The gear case carries a toy mouse's motor, gear pin, tail lamp and one end of its axle. Origin: the axle's middle; X to the nose, Y to the belly, Z left.

- Axle: 2 mm, 450 rpm. The bearing ends at Z -17.6, through a 4.46 mm hole in a wall whose inside is at Z -14.7.
- Motor: 12 x 10 x 15 mm, axis at (-6.06, 4.24), thin direction at 145 degrees from X, front face at Z 4.3, with a 4 mm boss 0.7 high.
- Pin: 0.8 mm, at (-7.77, -2.29), foot at Z 4.2, side load 6.7 N.
- Gears and their separate cover: from Z 5.3 up.
- Lamp: faces back; flange 3.8 x 1 mm on the X axis, from X -13.2, where its legs leave toward the nose, to X -14.2.
- Circuit board: at Y 10.6. A plug pushes it up with 20 N; solder legs at X 0.45 and 4.75.
- Cell: its padded end needs a backing at X 2.5.

Indoors, 200,000 a year.

Nearly everything here lies along Z, so I draw one ABS moulding that way, built on a 1 mm plate between motor and gears.

The motor's boss centres it in a 4.02 mm hole. A pocket 7 mm long wraps the can with 0.05 mm of room, and four small ribs crush by 0.04 mm to hold it without a screw. The pocket is open toward the board, and its two lips stand there.

The axle's sleeve is relieved inside and bears only over its last 3.5 mm, in a greased 2.08 mm bore. A fin on it stops just short of the side wall.

The pin is pressed into a square hole 0.78 mm across, 1.1 mm deep, whose corners take the displaced plastic. That is a short grip, so the cover must steady the other end. Three pegs of 1.5 mm take the cover.

A fork pinches the lamp's flange. One wall backs the cell and stands on the board between the solder legs, where it takes the plug's push.

CAD program (CadQuery, mm):

```python
"""Gear case."""

from math import acos, cos, degrees, radians, sin, tan
import cadquery as cq

WALL, RIB, FIN, DRAFT, FINE_DRAFT = 1.5, 1.1, 0.9, 1.0, 0.55
SIDE_Y = 16.2
MODULE = 0.3
PINION_Z = 9
COMPOUND_Z = 36
OUTPUT_Z = 45
MOTOR_R = 6
MOTOR_FLAT = 5
MOTOR_BOSS_R = 2
MOTOR_OFF = 7.4
MOTOR_ANGLE = 145
MOTOR_FACE = 4.3
CRADLE_L, CRADLE_GAP, CRUSH_R, CRUSH = 7, 5.2, 0.5, 0.04
STAGE_1, STAGE_2 = MODULE * (PINION_Z + COMPOUND_Z) / 2, MODULE * (PINION_Z + OUTPUT_Z) / 2
PIN_ANGLE = MOTOR_ANGLE + degrees(acos((MOTOR_OFF**2 + STAGE_2**2 - STAGE_1**2) / (2 * MOTOR_OFF * STAGE_2)))
PLATE_TOP = 5.3
OUTPUT_ROOM = 7.3
COMPOUND_ROOM = 5.95
PINION_ROOM = 2.2
PEG_AT, PEG_ANGLES, PEG_R, PEG_L = 9, (120, 249, 325), 0.75, 2.8
PIN_R = 0.4
PIN_FOOT = 4.2
PLAY, PRESS = 0.04, 0.01  # on the radius: the gears' running fits, and the plain size of pressed bores
AXLE_R = 1
SLEEVE_R, BEARING_L, SLEEVE_FIN = 2.16, 3.5, 65
SLEEVE_END = 17.6
BORE_R = AXLE_R + PLAY
BACK_X = 2.5
PAD_H = 10
BOARD_TOP = -10.6
LAMP_X = -13.2
LAMP_FLANGE_R = 1.9
FORK_L = 5.8


def polar(r, angle):
    return r * cos(radians(angle)), r * sin(radians(angle))


def lean(height, draft=DRAFT):
    """How far a drafted face moves over a height."""
    return abs(height) * tan(radians(draft))


MOTOR_AT, PIN_AT = polar(MOTOR_OFF, MOTOR_ANGLE), polar(STAGE_2, PIN_ANGLE)
PEGS = [polar(PEG_AT, angle) for angle in PEG_ANGLES]


def post(at, r, start, end, draft=FINE_DRAFT):
    """A round post or core pin along Z, of radius r at its start, that tapers toward its end."""
    return cq.Workplane("XY", origin=(*at, start)).circle(r).extrude(end - start, taper=draft)


def block(x, y, start, end, draft=FINE_DRAFT):
    """A block between two x and two y at its start, that tapers toward its end."""
    return (
        cq.Workplane("XY", origin=(sum(x) / 2, sum(y) / 2, start))
        .rect(x[1] - x[0], y[1] - y[0])
        .extrude(end - start, taper=draft)
    )


def turned(points):
    """A polygon in the XZ plane, revolved."""
    return cq.Workplane("XZ").polyline(points).close().revolve(360, (0, 0, 0), (0, 1, 0))


def sleeve(root, end):
    """An axle sleeve out through the shell's side wall, with a fin whose end stands against that wall."""
    shoulder = -(SIDE_Y - WALL - 0.1)
    fin = (
        cq.Workplane(cq.Plane((*polar(SLEEVE_R, SLEEVE_FIN), root), (*polar(1, SLEEVE_FIN), 0), (0, 0, 1)))
        .rect(2 * FIN, FIN + 2 * lean(shoulder - root, FINE_DRAFT))
        .extrude(shoulder - root, taper=FINE_DRAFT)
    )
    return post((0, 0), SLEEVE_R + lean(end - root, FINE_DRAFT), root, end).union(fin)


def sleeve_bore(mouth, end):
    """Relieved from the gears' side, so that the axle bears only at the outer end."""
    step, relief = end + BEARING_L, BORE_R + 0.1
    return turned([
        (0, mouth),
        (relief + lean(step - mouth, FINE_DRAFT), mouth),
        (relief, step + 0.15),
        (BORE_R, step),
        (BORE_R, end),
        (0, end),
    ])


def gear_rooms(wall):
    """Middle and radius of the rooms of the three gears and of the pegs' bosses, with a wall."""
    rooms = [((0, 0), OUTPUT_ROOM + wall), (PIN_AT, COMPOUND_ROOM + wall), (MOTOR_AT, PINION_ROOM + wall)]
    return rooms + [(at, PEG_R + wall) for at in PEGS]


def motor_block(grow, start, end, draft=FINE_DRAFT):
    """The motor's outline, grown at its start, that tapers toward its end."""
    flats = (
        cq.Workplane(cq.Plane((*MOTOR_AT, start), (*polar(1, MOTOR_ANGLE), 0), (0, 0, 1)))
        .rect(2 * (MOTOR_FLAT + grow), 4 * MOTOR_R)
        .extrude(end - start, taper=draft)
    )
    return post(MOTOR_AT, MOTOR_R + grow, start, end, draft).intersect(flats)


def lamp_fork():
    """Grips the lamp's flange, and backs it when the tail is pushed on."""
    start, r = LAMP_X - 0.8, LAMP_FLANGE_R - 2 * PRESS
    fork = block((start, LAMP_X + FIN + 0.05), (-r - 1, r + 1), PLATE_TOP, MOTOR_FACE - FORK_L)
    flange = (
        cq.Workplane("YZ", origin=(LAMP_X, 0, 0))
        .circle(r)
        .extrude(-WALL)
        .polyline([(-r, 0), (-r - lean(FORK_L), -FORK_L), (r + lean(FORK_L), -FORK_L), (r, 0)])
        .close()
        .extrude(-WALL)
    )
    legs = (  # way of the legs
        cq.Workplane("YZ", origin=(LAMP_X, 0, 0))
        .polyline([(-1, r), (-1 - lean(FORK_L), -FORK_L), (1 + lean(FORK_L), -FORK_L), (1, r)])
        .close()
        .extrude(WALL)
    )
    return fork.cut(flange).cut(legs)


def cradle():
    """A pocket round the motor, whose two lips stand on the board, and the wall that backs the cell."""
    foot, end = -BOARD_TOP, MOTOR_FACE - CRADLE_L
    # the wall stands on the board between the USB socket's legs, and takes the plug's push
    back, top, web = BACK_X - RIB, -PAD_H / 2, MOTOR_AT[1] + MOTOR_R / 2
    part = (
        motor_block(RIB, MOTOR_FACE, end)
        .union(block((back, BACK_X), (top, foot), MOTOR_FACE, end))
        .union(block((-MOTOR_R / 2, BACK_X - RIB / 2), (0, web), MOTOR_FACE, end))
        .union(post(PIN_AT, PIN_R + 0.7, MOTOR_FACE, end))
    )

    # the pocket and its gap are widest at the open end
    grow, x = lean(CRADLE_L, FINE_DRAFT), MOTOR_AT[0]
    gap = CRADLE_GAP / 2 + grow
    part = (
        part.cut(motor_block(0.05 + grow, end, MOTOR_FACE))
        .cut(block((x - gap, x + gap), (foot - MOTOR_R / 2 - grow, foot + MOTOR_R / 2 + grow), end, MOTOR_FACE))
        .cut(block((x - MOTOR_R - grow, x + MOTOR_R + grow), (foot - grow, foot + MOTOR_R + grow), end, MOTOR_FACE))
    )

    flat, side = MOTOR_FLAT + CRUSH_R - CRUSH, MOTOR_R + CRUSH_R - CRUSH
    rib = turned([(0, MOTOR_FACE), (CRUSH_R, MOTOR_FACE), (CRUSH_R, end + 1), (CRUSH_R - 0.3, end + 0.1), (0, end + 0.1)])
    for r, angle in ((flat, 0), (flat, 180), (side, 90), (side, 270)):  # four ribs crush on the motor's can
        dx, dy = polar(r, MOTOR_ANGLE + angle)
        part = part.union(rib.translate((MOTOR_AT[0] + dx, MOTOR_AT[1] + dy, 0)))
    return part


def make_gear_case():
    case = motor_block(RIB, MOTOR_FACE, PLATE_TOP, 0)
    for at, r in gear_rooms(1):
        case = case.union(post(at, r, MOTOR_FACE, PLATE_TOP, 0))
    case = case.union(block((MOTOR_AT[0], BACK_X), (0, -BOARD_TOP), MOTOR_FACE, PLATE_TOP, 0))
    case = case.cut(block((-30, 30), (-BOARD_TOP, 30), MOTOR_FACE - 1, PLATE_TOP + 1, 0))

    case = case.union(cradle()).union(sleeve(MOTOR_FACE, -SLEEVE_END)).union(lamp_fork())

    peg = turned([
        (0, PLATE_TOP),
        (PEG_R, PLATE_TOP),
        (PEG_R, PLATE_TOP + PEG_L - 0.3),
        (PEG_R - 0.2, PLATE_TOP + PEG_L),
        (0, PLATE_TOP + PEG_L),
    ])
    for at in PEGS:
        case = case.union(peg.translate((*at, 0)))

    case = case.cut(sleeve_bore(PLATE_TOP, -SLEEVE_END))
    case = case.cut(post(MOTOR_AT, MOTOR_BOSS_R + PRESS, MOTOR_FACE, PLATE_TOP, 0))
    # the gear pin crushes four flats, and the corners take what flows
    pin_hole = (
        cq.Workplane("XY", origin=(*PIN_AT, PLATE_TOP))
        .polygon(4, 2 * (PIN_R - PRESS) / cos(radians(45)))
        .extrude(PIN_FOOT - PLATE_TOP)
    )
    return case.cut(pin_hole)


result = make_gear_case()
```
